- Two of these per trolley, 600 a year, run fore and aft under a steel platform that carries a robot arm.
- Datum: inner face of the rear skirt, at the platform's underside.
- The front skirt's inner face is at 370 mm.
- A cross bar that carries the castors lies below, from 1 to 101 mm. Its top face is 35 mm under the platform.
- The arm's axis is at 190 mm; everything ahead of the bar overhangs.
- Load on the pair: 363 N of weight at the arm's axis, plus a tilting moment of 150 N·m. The arm stands off-centre, so one of the two takes about 70%.
- Skirts, platform and bar are steel and can be welded to.

The overhang decides the section. At the bar's front edge the pair sees 363 × 0.089 + 150 = 182 N·m, of which one tube takes about 127. A square tube of 35 × 35 × 2 mm in S235 has a section modulus of about 2,580 mm³, which gives 49 MPa.

The 35 mm side fills the height between platform and castor bar, so the tube can be welded to both without packing. Sawn square to 370 mm, it butts against both skirts and needs no other shaping.

Those welds seal its ends. Air trapped inside would blow through the last weld and swell when the powder coat is baked, so a 4 mm vent is drilled at mid-length through one wall. It faces the floor, ahead of the castor bar, where it stays open.

The model, in CadQuery:

```python
"""Platform stringer. z runs forward along the tube's axis from the rear skirt's inner face, 17.5 mm under the platform; +y faces the floor."""

import cadquery as cq

PLATFORM = dict(length=380, apron=5, stringer=35)
TUBE_WALL = 2
TUBE_CORNER = 4


def bar(side, length, corner):
    return cq.Workplane("XY").rect(side, side).extrude(length).edges("|Z").fillet(corner)


def vent(length, side):
    """Lets the air out of a tube that is welded shut"""
    return cq.Workplane("XZ", origin=(0, side / 2, length / 2)).circle(4 / 2).extrude(4)


length = PLATFORM["length"] - 2 * PLATFORM["apron"]
side = PLATFORM["stringer"]

result = (
    bar(side, length, TUBE_CORNER)
    .cut(bar(side - 2 * TUBE_WALL, length, TUBE_CORNER - TUBE_WALL))
    .cut(vent(length, side))
)
```
